Wanted: the gear that turns a toy's upright drive shaft from a horizontal pinion. Heights are from the seat it runs on.

- The pinion is acetal, 10 teeth, module 0.5, shift +0.3, tip radius 3.05 mm. Its axis is 4.4 mm up and crosses the shaft's at right angles; its teeth span 7.0 to 9.6 mm from the shaft.
- A larger gear turns beside it, 9.6 mm from the shaft's axis.
- The shaft's end is 2.0 mm, knurled to 2.15, and rises 3.6 mm from a shoulder at height 0.
- The seat is a greased ABS ring of 3.2 mm outer radius. A pad, 0.05 mm lower, lies under the mesh.
- A 4.8 mm bearing hole in the cover, from 1.9 to about 4 mm up, steadies the shaft's upper end through this part.
- Reduction 3 to 1, 16 N mm at stall, about 450 rpm.
- 50,000 a year.

Three to one from ten teeth makes thirty, standing on a face. I mould it in PA6, to run against the acetal pinion.

The pinion's involute limits the face width. Inside about 7.05 mm radius it has no flank left to roll on, and towards 8.8 mm the crown's teeth narrow to a 0.26 mm land. So the teeth run from 7.4 to 8.8 mm, and the rim ends at 8.95, clear of the neighbouring gear. Teeth about 1 mm high mesh 0.85 mm deep, with 0.15 mm left at the roots.

The web is 1.2 mm thick and its back is flat, because it is also the thrust face: it runs on the seat, and the pad catches it under the mesh if it bends. The hub is 4.6 mm across, for 0.2 mm of play in the cover, and 3.6 mm long, so it ends flush with the shaft. Its 1.95 mm bore presses onto the knurl.

CAD program (CadQuery, mm):

```python
"""Shaft crown. The teeth stand on z = 0; the back, which runs on the seat, is at z = -1.2."""

from math import acos, cos, pi, radians, tan
import cadquery as cq

WALL = 1.2
DRAFT = 0.6
SLOPE = tan(radians(DRAFT))
LEAD_IN, SEAT_LEAD_IN = 0.3, 0.15  # the smaller one where a bore stops on a shoulder
SHAFT_D = 2.0
TIGHT = 0.05
PRESS_BORE = SHAFT_D - TIGHT
MODULE, PRESSURE = 0.5, radians(20)
PINION = (10, 0.3, 3.05, 2.05)
CROWN_THINNING = 0.08
SHAFT_CROWN = (30, 7.4, 8.8)  # teeth, inner and outer radius
CROWN_TIP, CROWN_ROOT, CROWN_LAND, CROWN_RIM = 2.2, 3.2, 0.26, 0.15  # tips and roots from the pinion's axis
GEAR_HUB_D = 4.6
SHAFT_END_L = 3.6


def half_tooth(gear, r, thinning):
    """Half the angle that an involute tooth takes at radius r."""
    teeth, shift = gear[:2]
    angle = acos(min(MODULE * teeth / 2 * cos(PRESSURE) / r, 1))
    return (pi / 2 + 2 * shift * tan(PRESSURE) - thinning / MODULE) / teeth + tan(PRESSURE) - PRESSURE - tan(angle) + angle


def crown_section(teeth, r):
    """A crown tooth at radius r: the rack that the pinion rolls on there. The root plane is z = 0."""
    rolling = r * PINION[0] / teeth
    flank = tan(acos(MODULE * PINION[0] / 2 * cos(PRESSURE) / rolling))
    half = pi * r / teeth - rolling * half_tooth(PINION, rolling, 0) - CROWN_THINNING / 2
    tip = max(CROWN_TIP, rolling - (half - CROWN_LAND / 2) / flank)
    foot, top = min(half + (CROWN_ROOT - rolling) * flank, pi * r / teeth - 0.16), half + (tip - rolling) * flank
    return [(-foot, 0), (foot, 0), (top, CROWN_ROOT - tip), (-top, CROWN_ROOT - tip)]


def crown_tooth(teeth, inner, outer):
    return (
        cq.Workplane("YZ")
        .workplane(offset=inner)
        .polyline(crown_section(teeth, inner))
        .close()
        .workplane(offset=outer - inner)
        .polyline(crown_section(teeth, outer))
        .close()
        .loft(ruled=True)
    )


def hub_section(z0, z1, bore, d):
    """A gear's hub, with a lead-in at both ends of its bore."""
    r, hub, lead = bore / 2, d / 2, SEAT_LEAD_IN
    return [(r + lead, z0), (hub + z0 * SLOPE, z0), (hub, 0), (hub - z1 * SLOPE, z1 - LEAD_IN), (hub - LEAD_IN, z1), (r + lead, z1), (r, z1 - lead), (r, z0 + lead)]


crown = SHAFT_CROWN
z0 = -WALL
z1 = SHAFT_END_L - WALL
bore = PRESS_BORE
hub_d = GEAR_HUB_D

teeth, inner, outer = crown
tooth = crown_tooth(teeth, inner, outer).val()
hub = cq.Workplane("XZ").polyline(hub_section(z0, z1, bore, hub_d)).close().revolve(360, (0, 0), (0, 1))
ring_of_teeth = cq.Workplane("XY").polarArray(0, 180 / teeth, 360, teeth).eachpoint(lambda loc: tooth.moved(loc))

result = (
    cq.Workplane("XY")
    .circle(outer + CROWN_RIM)
    .circle(hub_d / 2 - 0.5)
    .extrude(-WALL)
    .union(hub)
    .union(ring_of_teeth)
)
```
